Behind each handle slot of a pool robot's body, something must keep the pump from drawing water through the slot and the window of the lock's button above it, guide the handle's sliding lock and anchor two screws that share the robot's 200 N lifting load with two on the other side. From the slot's centre and the bracket's outer face, the slot is 100.7 mm long and 14.7 mm high, the button's window is 35 mm wide, starts 12.2 mm up and reaches 21.8 mm inward, the lock reaches 21.5 mm inward and moves 6.5 mm down, its central link is 11.4 mm wide at 15.5 mm inward and widens outward, and ribs on its lower bar have outer faces at ±45.75 mm. The 3.9 mm screws enter at ±29 mm along and 61 mm below, through a chassis wall whose inner face is 7 mm in, and their tips reach 18.8 mm; inside the body there is room to 29 mm, suction is about 1 kPa, and the yearly need is 80,000.

Closing the slot itself is impossible, since the handle's pin slides in it. The liner is therefore a shallow box behind slot and lock. Its 2.5 mm back stands 1.5 mm clear of the lock, and its rim follows the body's inner skin with a 0.15 mm gap, small enough to keep the leak low.

Suction pushes on it with at most 110 x 97 mm² x 1 kPa = 11 N. The screws ask for more: with the handle's pin at the slot's end, 43 mm out, the nearer one carries 100 x 72/58 = 124 N of the lift, and both must hold their threads for years. That decides the material, glass-filled polypropylene, and two bosses about 9 mm across that take nearly 12 mm of each screw, tip included.

Two pairs of ribs guide the lock, one at its link and one at its lower bar, each with about 0.3 mm of play a side. The rim is cut away where the chassis wall passes, so the liner hangs on that wall until the screws go in. Everything stands on the flat back, so a plain two-part injection mould makes it.

The model, in CadQuery:

```python
"""Bracket liner. Shuts a handle slot and its button's window off from the pump's suction, guides the lock, and takes the two screws that come through the chassis' wall.
X runs along the slot, Y outward and Z up; the slot's centre is at x = 0, z = 217, and the bracket's outer face at y = 165."""

import math
import cadquery as cq

DRAFT = 0.7  # degrees
SKIN_COVE = 1.2
ROOT = 0.8
WALL = 3
SKIN = 2.5  # the liner's back and the body's skin
SHUT = 0.15  # gap where two mouldings close the pump's suction room
PLAY = 0.25  # a side, on moulded running fits
PILOT = 3.1
BOSS = 8.4
PIVOT_Z = 217
LOCK_TRAVEL = 6.5
FLOOR_Z = 14
TUB_Y = 159.5
TUB_TOP = 186
TIE_X = 29
TIE_Z = 156
SPRING_X = 33
SPRING_Z = 181
COMB_Z = 202
FLANK_Z = 20
FLANK = [(60, 170), (120, 168.6), (160, 166.8), (180, 164), (199, 158), (219, 147), (240, 132.5), (262, 112)]
BRACKET_X, BRACKET_Y, BRACKET_Z = 54.5, 165, 245
BUTTON_X, BUTTON_Y, BUTTON_Z = 17, 143.5, (236, 251)
STEP_Z = 225.8
LINER_X, LINER_Y, LINER_Z, LOCK_RIB_X = 55, 139.5, 159, 46
LOCK_Y, LINK_X = BRACKET_Y - WALL - 0.3, 5.7  # outer face of the lock's lower bar; half the width of its link at the tips of the liner's guides


def tan(degrees):
    return math.tan(math.radians(degrees))


def mirrored(half):
    """An outline from its right half, given from the bottom up."""
    return [*half, *((-x, z) for x, z in reversed(half))]


def pad(x0, x1, z0, z1, r, y0, y1, draft=DRAFT, inset=0):
    """A rectangle with corner radius r, moved inward by inset and extruded from y0 to y1, narrowing by the draft."""

    def section(inset):
        sketch = cq.Sketch().rect(x1 - x0 - 2 * inset, z1 - z0 - 2 * inset)
        return sketch.vertices().fillet(r - inset) if r else sketch

    far = section(inset + abs(y1 - y0) * tan(draft)).moved(cq.Location(cq.Vector(0, 0, y0 - y1)))
    return (
        cq.Workplane("XZ", origin=((x0 + x1) / 2, y0, (z0 + z1) / 2))
        .placeSketch(section(inset), far)
        .loft(ruled=True)
    )


def shifted(points, inset):
    """A curve that runs left to right, moved down along its normals."""
    out = []
    for k, (u, v) in enumerate(points):
        (u0, v0), (u1, v1) = points[max(k - 1, 0)], points[min(k + 1, len(points) - 1)]
        length = math.hypot(u1 - u0, v1 - v0)
        out.append((u + inset * (v1 - v0) / length, v - inset * (u1 - u0) / length))
    return out


def dome(inset):
    """The turned flank of the body's dome."""
    flank = [(y, -r) for r, y in shifted(FLANK, inset)]
    return (
        cq.Workplane("YZ", origin=(0, 0, FLANK_Z))
        .moveTo(*flank[0])
        .spline(flank[1:], includeCurrent=True)
        .lineTo(0, flank[-1][1])
        .lineTo(0, 0)
        .lineTo(flank[0][0], 0)
        .close()
        .revolve(360, (0, 0, 0), (1, 0, 0))
    )


def bracket(inset):
    """The room in the block that carries a handle slot, with the housing of its button; its wall steps back behind the ribbed pockets."""
    front = BRACKET_Y - inset
    step = STEP_Z + SKIN - inset
    steps = (
        cq.Workplane("YZ")
        .polyline([(100, 170), (front, 170), (front - 0.6, step), (front - 6, step), (front - 6.4, 260), (100, 260)])
        .close()
        .extrude(60, both=True)
    )
    flanks = (
        cq.Workplane("XZ")
        .polyline(mirrored([(BRACKET_X - inset - 0.1 + (240 - z) * tan(0.6), z) for z in (170, 260)]))
        .close()
        .extrude(-200)
    )
    block = pad(-BRACKET_X, BRACKET_X, 168, BRACKET_Z, 12, front, 120, -1, inset).intersect(steps).intersect(flanks)

    face = front - 6.1
    window = (
        cq.Workplane("XY", origin=(0, (90 + face) / 2, 230))
        .rect(2 * (BUTTON_X + 7 - inset), face - 90)
        .extrude(30, taper=1)
    )
    housing = pad(-BUTTON_X - 7, BUTTON_X + 7, 230, BUTTON_Z[1] - 0.5, 3, front - 6, 120, -3, inset).intersect(window)
    return block.union(housing)


TUB_EDGE = [(88, 140), (88, 163), (48, TUB_TOP - 5), (SPRING_X - 6, SPRING_Z), (SPRING_X - 6.5, TUB_TOP)]


def wall_y(z):
    """The outer face of a side wall, which leans out by its draft."""
    return TUB_Y + (z - FLOOR_Z) * tan(0.6)


back, end, top = LINER_Y + SKIN, BRACKET_Y + 1, BUTTON_Z[1] + 5

liner = pad(-LINER_X, LINER_X, LINER_Z, top, 4, LINER_Y, end, 0.55)
pocket = pad(-LINER_X, LINER_X, LINER_Z, top + 10, 4, back, end, -0.55, SKIN)
liner = liner.cut(pocket.faces("<Y").edges().fillet(SKIN_COVE))

# screw bosses
length, radius = end - LINER_Y, (BOSS + 0.6) / 2
for x in (-TIE_X, TIE_X):
    liner = liner.union(
        cq.Workplane(
            obj=cq.Solid.makeCone(
                radius, radius - length * tan(DRAFT), length, cq.Vector(x, LINER_Y, TIE_Z), cq.Vector(0, 1, 0)
            )
        )
    )
liner = liner.edges(
    cq.selectors.BoxSelector((-TIE_X - 6, LINER_Y + 1, LINER_Z - 0.5), (TIE_X + 6, end - 1, LINER_Z + 1))
).fillet(ROOT)

# guides of the lock
guides = (
    (LINK_X + PLAY, BUTTON_Y + 6, BUTTON_Z[0] - LOCK_TRAVEL - 1),
    (LOCK_RIB_X - 0.1, LOCK_Y - 4.3, PIVOT_Z - 10),
)
for x, front, high in guides:
    for x0 in (x, -x - 1.8):
        liner = liner.union(pad(x0, x0 + 1.8, COMB_Z - LOCK_TRAVEL - 3, high, 0, back - 1, front, 0.55))
liner = liner.edges(cq.selectors.BoxSelector((-50, back - 0.1, 190), (50, back + 0.1, 230))).fillet(ROOT)

liner = liner.intersect(dome(SKIN + SHUT).union(bracket(SKIN + SHUT)))

# it hangs on the chassis' wall
between_walls = (
    cq.Workplane("YZ")
    .polyline([(140, 100), (wall_y(100) - WALL, 100), (wall_y(200) - WALL, 200), (140, 200)])
    .close()
    .extrude(100, both=True)
)
wall = (
    cq.Workplane("XZ", origin=(0, 150, 0))
    .polyline(mirrored(TUB_EDGE))
    .close()
    .extrude(-20)
    .edges("|Y")
    .filter(lambda e: abs(abs(e.Center().x) - 48) < 0.1)
    .fillet(8)
    .cut(between_walls)
)
liner = liner.cut(wall)

# cored pilot holes with a lead-in and draft
mouth = wall_y(TIE_Z) - WALL + 0.1
for x in (-TIE_X, TIE_X):
    liner = liner.cut(
        cq.Workplane("XY", origin=(x, 0, TIE_Z))
        .polyline(
            [
                (0, mouth),
                (PILOT / 2 + 0.5, mouth),
                (PILOT / 2, mouth - 0.5),
                (PILOT / 2 - (mouth - back) * tan(0.55), back),
                (0, back),
            ]
        )
        .close()
        .revolve(360, (0, 0, 0), (0, 1, 0))
    )

result = liner
```
